Each end of the robot gets a soft bumper that closes a safety switch on touch, as a backup to the scanners. Two per robot, 120 a year.

It is held in an aluminium C-rail on the end panel, 31 mm high and 8 deep, whose mouth is 20 mm high between lips 1.5 thick. The rail's middle is 37.5 mm above the floor. The bumper must go in from the front without tools. It ends at 233 mm either side of the middle, where 3 mm caps close it.

Inside lies a bought switch strip, 14 x 4 mm, over the full length. Its 3 mm lead leaves backwards through the rail at 214 mm from the middle. Knobs on the panel stand 16 mm out and must not be touched first, even with the bumper crushed. Nothing may stand more than 30 mm out from the panel.

One section over the whole length means a profile: hollow EPDM, extruded and cut to 466 mm. EPDM stays soft and takes knocks.

Two legs enter the 20 mm mouth, and their barbs reach 0.8 mm behind each lip, so the bumper clips in and pulls out by hand.

The front is 27 mm from the panel. A 9 mm wide bead stands 1.5 proud of the face, right over the strip's chamber, so a touch presses the switch before the rest of the face meets anything. The chamber has 0.2 mm of play round the strip.

Behind it is a hollow 8 mm deep, crossed by two slanting webs 1.56 thick. They hold the strip up until it has switched, then fold double and give about 8 - 2 x 1.56 = 5 mm more. Crushed, the bumper still stands some 20 mm out, ahead of the knobs; the force for that is to be tested.

Those 5 mm don't cover the robot's way to a stop. From 0.3 m/s, its limit where people may be, and braking at 1 m/s², it runs on at least 0.3² / (2 x 1) = 0.045 m, or 45 mm, after the switch has closed, and 3 mm more for each 10 ms before the braking sets in. A leg against a wall can still be squeezed, so the bumper must never stand in for the scanners.

A 6 mm hole from behind lets the lead out.

The part in build123d (millimetres):

```python
"""Bumper. x runs out from the panel, y across the rail from its middle, and z along the bumper from the robot's middle."""

from build123d import *

LEAD_IN = 0.5
HALF_W = 236
BUMPER_H = 31
BUMPER_OUT = 27
BUMPER_R = 8
CAP_W = 3
BUMPER_HALF = HALF_W - CAP_W
RAIL_OUT = 8
RAIL_LIP = 1.5
RAIL_MOUTH = 20
BUMPER_WALL, BUMPER_BEAD, BUMPER_WEB = 2, (9, 1.5), (7, 3.5, 1.7)  # web: off the middle at its foot and its head, thickness along the height (1.56 square to the web)
BUMPER_LEG, BUMPER_BARB = (5, 2.5), 0.8
STRIP, STRIP_OUT, STRIP_PLAY = (4, 14), 20, 0.2
EDGE_LEAD_X = 214
EDGE_LEAD_D = 6
LOW = (Align.CENTER, Align.CENTER, Align.MIN)


def outline(points):
    """A polygon; a third number rounds that corner."""
    with BuildSketch() as sketch:
        Polygon(*[p[:2] for p in points], align=None)
        for x, y, radius in (p for p in points if len(p) == 3):
            fillet(sketch.vertices().sort_by_distance((x, y, 0))[0], radius)
    face = sketch.sketch.face()
    return face if face.normal_at().Z > 0 else -face


def holes(points, d, depth, plane=Plane.XY):
    """Holes from the plane, along its normal."""
    with Locations([plane * Pos(*p) for p in points]):
        Cylinder(d / 2, depth, align=LOW, mode=Mode.SUBTRACT)


def mirrored(half):
    return half + [(u, -v, *rest) for u, v, *rest in half[::-1]]


BUMPER_FACE = BUMPER_OUT - BUMPER_BEAD[1]


def bumper_section():
    """Two barbed legs clip into the rail. A bead over the switch strip stands foremost, and closes it in the first 1.5 of travel."""
    neck, lip, tip, bead = RAIL_MOUTH / 2 - 0.2, RAIL_OUT - RAIL_LIP, RAIL_OUT - BUMPER_LEG[0], BUMPER_BEAD[0] / 2
    inside, barb = neck - BUMPER_LEG[1], RAIL_MOUTH / 2 + BUMPER_BARB
    return mirrored([(RAIL_OUT, inside), (tip, inside), (tip, neck - LEAD_IN), (lip - LEAD_IN, barb), (lip, barb), (lip, neck), (RAIL_OUT, neck), (RAIL_OUT, BUMPER_H / 2),
                     (BUMPER_FACE, BUMPER_H / 2, BUMPER_R), (BUMPER_FACE, bead + BUMPER_BEAD[1]), (BUMPER_OUT, bead)])


def bumper_hollows():
    """The strip's chamber, and three hollows behind it: their two webs fold double after the switch has closed, for 5 of overtravel."""
    (foot, head, web), back, front = BUMPER_WEB, RAIL_OUT + BUMPER_WALL, STRIP_OUT - BUMPER_WALL
    chamber, top = STRIP[1] / 2 + STRIP_PLAY, BUMPER_H / 2 - BUMPER_WALL
    side = [(back, foot + web), (front, head + web), (front, chamber + BUMPER_WALL), (STRIP_OUT + 3, chamber + BUMPER_WALL), (STRIP_OUT - 1, top), (back, top)]
    return [mirrored([(STRIP_OUT, chamber), (STRIP_OUT + STRIP[0] + STRIP_PLAY, chamber)]), mirrored([(back, foot), (front, head)]), side, [(u, -v) for u, v in side]]


with BuildPart() as part:
    extrude(outline(bumper_section()), BUMPER_HALF, both=True)
    for hollow in bumper_hollows():
        extrude(outline(hollow), BUMPER_HALF, both=True, mode=Mode.SUBTRACT)
    holes([(0, EDGE_LEAD_X)], EDGE_LEAD_D, STRIP_OUT, Plane.YZ)

result = part.part
```
